A small tracked machine rests on rollers that run on the inside of its rubber tracks.

Measured from the roller's middle and its axis:
- The track's inner face runs 28 mm from the axis. Two rows of guide horns, 11 mm high and 65 mm over their outer faces, pass round the middle.
- Two ball bearings 20 × 42 × 12 mm have their inner faces 52 mm from the middle; their outer rings turn with the roller.
- A shaft seal 42 mm across and 7 mm wide follows outside each bearing.
- A tube of 25 mm diameter stands still between the inner rings.
- The frame plates are at least 152 mm apart.
- On a stair edge one roller can carry 4 kN, possibly on one side of the horns only.
- Mud, water and grit.
- 1,200 a year.

The horns divide the roller into two treads, 56 mm across and 38 mm wide, with a 68 mm gap that leaves the horns 1.5 mm on each side. Between them the waist is 32 mm across, 1 mm clear of the horns' tips.

I turn it from C45 hollow bar, because the tube needs a 26 mm bore right through. The waist keeps a 3 mm wall. That is enough, since the bearings sit under the treads: 4 kN on one tread, 5 mm from its bearing's middle, bends the waist with only about 16 N m, or 9 MPa.

Each end has one straight 41.98 mm seat, 20 mm deep, for both bearing and seal, with a light press and a 0.5 mm lead-in. Behind the bearing's shoulder the bore widens to 37 mm for 12 mm, which saves weight. At 144 mm long the roller has at least 4 mm to each plate. Blackening is the only finish, as the track rubs the treads bare.

The model, in CadQuery:

```python
"""Roller."""

import cadquery as cq

LEAD_IN = 0.5
BEARING_PRESS = 0.02
ROLLER_D, ROLLER_W, ROLLER_WAIST, ROLLER_EDGE = 56, 144, (32, 68), 1.5  # the roller carries the track on both sides of its horns
ROLLER_BEARING = (20, 42, 12)
ROLLER_BORE = 26
ROLLER_RELIEF = (37, 12)
BEARING_HALF = 52
ROLLER_SEAT = ROLLER_BEARING[1] - BEARING_PRESS


rim, half, seat, (waist, gap) = ROLLER_D / 2, ROLLER_W / 2, ROLLER_SEAT / 2, ROLLER_WAIST
relief, floor = ROLLER_RELIEF[0] / 2, BEARING_HALF - ROLLER_RELIEF[1]
end = [(waist / 2, gap / 2), (rim - ROLLER_EDGE, gap / 2), (rim, gap / 2 + ROLLER_EDGE), (rim, half - LEAD_IN), (rim - LEAD_IN, half), (seat + LEAD_IN, half),
       (seat, half - LEAD_IN), (seat, BEARING_HALF), (relief, BEARING_HALF), (relief, floor), (ROLLER_BORE / 2, floor)]
roller = (
    cq.Workplane("XZ")
    .polyline(end + [(r, -z) for r, z in end[::-1]])
    .close()
    .revolve(360, (0, 0), (0, 1))
)

result = roller
```
